In a desk robot, the neck and both shoulders turn on cups screwed to one end of a motor shaft. Each cup needs a bearing that keeps side loads off the motor.

Heights are from the motor's face, radii from its shaft.
- Cup, glass-filled nylon: end face at 4 mm, flat out to radius 17.3. Its journal grows from radius 17.9 at 4.6 mm to 18.0 at 8.6 mm, then runs straight to 11.6 mm.
- Motor horn: radius 9, from 0.4 mm up.
- Motor face: 20 mm wide, ending 10 mm behind the shaft and 30 mm along the case; dowel holes 2.5 mm across and 2.5 deep, 13 and 27 mm from the shaft along the case; M2 threads 26 mm along, 7 mm to each side.
- Above 7 mm, the bearing passes a round opening of radius 20.8.
- Motion: up to 110° each way, at 300°/s, without lubrication.
- Loads: 1.8 N m of tilt either way, when the motor that swings an arm sideways stalls; 50 N of push toward the motor.
- 15,000 a year.

Acetal runs dry against nylon, though the glass fibres in this one wear it faster, and a moulding can combine bearing, foot and dowels. The bore follows the journal's taper, from radius 18.05 to 18.15, which leaves 0.12 to 0.16 mm of play all round and lets the mould open.

A shoulder inside, 3.8 mm high, stops 0.2 mm short of the cup. In normal running it doesn't rub; under tilt or push it carries. The 1.8 N m tilt gives about 1.8 / 0.017 = 106 N at its edge. A 50 N push on the ring between radii 16.2 and 17.3 gives 0.4 MPa.

The foot ends 10.5 mm from the shaft, so it clears the horn by 1.5 mm. Two moulded dowels centre the bore on the shaft; the screws only clamp. A 1.2 mm rib braces the ring on the foot. The outer wall tapers to radius 20.2 and clears the opening.

A stalled motor sets the foot's thickness, because most of the ring hangs past the case. If the bearing alone takes the tilt on the side away from the foot, 106 N acts 27.5 mm from the foot's inner edge, and the screws, 15.5 mm beyond that edge, must hold 106 × 27.5 / 15.5 = 188 N. Where the foot meets the ring, 5.6 mm from the screws, that is 1.05 N m of bending. A 2 mm foot would reach about 95 MPa at the top of the rib; acetal yields near 65 MPa. So the foot is 4 mm thick outside the ring, which keeps this under 25 MPa. Inside the ring it is 2 mm thick, to stay clear of the cup. The screws are M2 × 8, which puts 4 mm into the motor's threads; their 1.6 mm heads end at 5.6 mm, below the opening.

The model, in CadQuery:

```python
"""Bearing collar. Stands on a servo's face, centred on its shaft by two dowels. Its bore has the journal's taper, and its shoulder takes a push on the hub."""

import math
import cadquery as cq

WALL, RIB = 2, 1.2
BOSS_DRAFT = 0.6
SMALL = dict(clear=2.4, bore=4.8, tube=7.2, boss=4.4, pilot=1.7)  # M2 and 2.2 tapping screws
SERVO_FACE = 18
HORN_R = 9
HORN = 22
FACE_FAR = [(26, 7), (26, -7)]
DOWELS, DOWEL_D = (13, 27), 2.5  # locating holes in both faces
HUB_R = 18
COLLAR_R, COLLAR_HIGH, COLLAR_PLAY = 20.2, 11.6, 0.15
THRUST_R, THRUST_PLAY = 16.2, 0.2  # the collar's shoulder under the hub
COLLAR_FOOT = 4  # the foot's thickness outside the ring, most of which hangs past the case
FOOT_R = 4  # the foot's corners, round the screws


def turned(points):
    """A solid of revolution about Z through points (r, z)."""
    return cq.Workplane("XZ").polyline(points).close().revolve(360, (0, 0, 0), (0, 1, 0))


THRUST = HORN - SERVO_FACE - THRUST_PLAY

bore, far = HUB_R + COLLAR_PLAY, FACE_FAR[0]

# The foot's sides are tangent to its corners and to a circle just outside the ring
near = HORN_R + 1.5
slope = math.asin((COLLAR_R + 0.1 - FOOT_R) / math.hypot(*far)) - math.atan2(far[1], far[0])
tx, ty = far[0] + FOOT_R * math.sin(slope), far[1] + FOOT_R * math.cos(slope)
near_y = ty + (tx - near) * math.tan(slope)
foot = (
    cq.Workplane("XY")
    .moveTo(near, -near_y)
    .lineTo(tx, -ty)
    .tangentArcPoint((far[0] + FOOT_R, -far[1]), relative=False)
    .lineTo(far[0] + FOOT_R, far[1])
    .tangentArcPoint((tx, ty), relative=False)
    .lineTo(near, near_y)
    .close()
    .extrude(COLLAR_FOOT)
    .cut(cq.Workplane("XY", origin=(0, 0, WALL)).circle(bore + 1).extrude(COLLAR_FOOT))  # thinner inside the ring, under the hub
)

# A rib from the ring along the foot, thicker by the draft toward its root
rib_tip, rib_root = 5, 1
rib_x0, rib_x1 = COLLAR_R - 1, far[0] + 3
grow = (rib_tip - rib_root) * math.tan(math.radians(BOSS_DRAFT))
rib = (
    cq.Workplane("XY", origin=((rib_x0 + rib_x1) / 2, 0, rib_root))
    .rect(rib_x1 - rib_x0 + 2 * grow, RIB + 2 * grow)
    .workplane(offset=rib_tip - rib_root)
    .rect(rib_x1 - rib_x0, RIB)
    .loft(ruled=True)
)

dowel = turned([(0, -2), (DOWEL_D / 2 - 0.35, -2), (DOWEL_D / 2 - 0.02, -1.6), (DOWEL_D / 2 - 0.02, 0.5), (0, 0.5)])

collar = turned([
    (bore + 0.2, 0),
    (COLLAR_R + 0.2, 0),
    (COLLAR_R, COLLAR_HIGH),
    (bore + 0.4, COLLAR_HIGH),
    (bore, COLLAR_HIGH - 0.5),
    (bore - 0.1, THRUST),
    (THRUST_R, THRUST),
    (THRUST_R, WALL - 0.1),
    (bore + 0.2, WALL - 0.1),
])
collar = collar.union(foot).union(rib)
for x in DOWELS:
    collar = collar.union(dowel.translate((x, 0, 0)))

result = (
    collar.copyWorkplane(cq.Workplane("XY", origin=(0, 0, COLLAR_FOOT)))
    .pushPoints(FACE_FAR)
    .hole(SMALL["clear"])
)
```
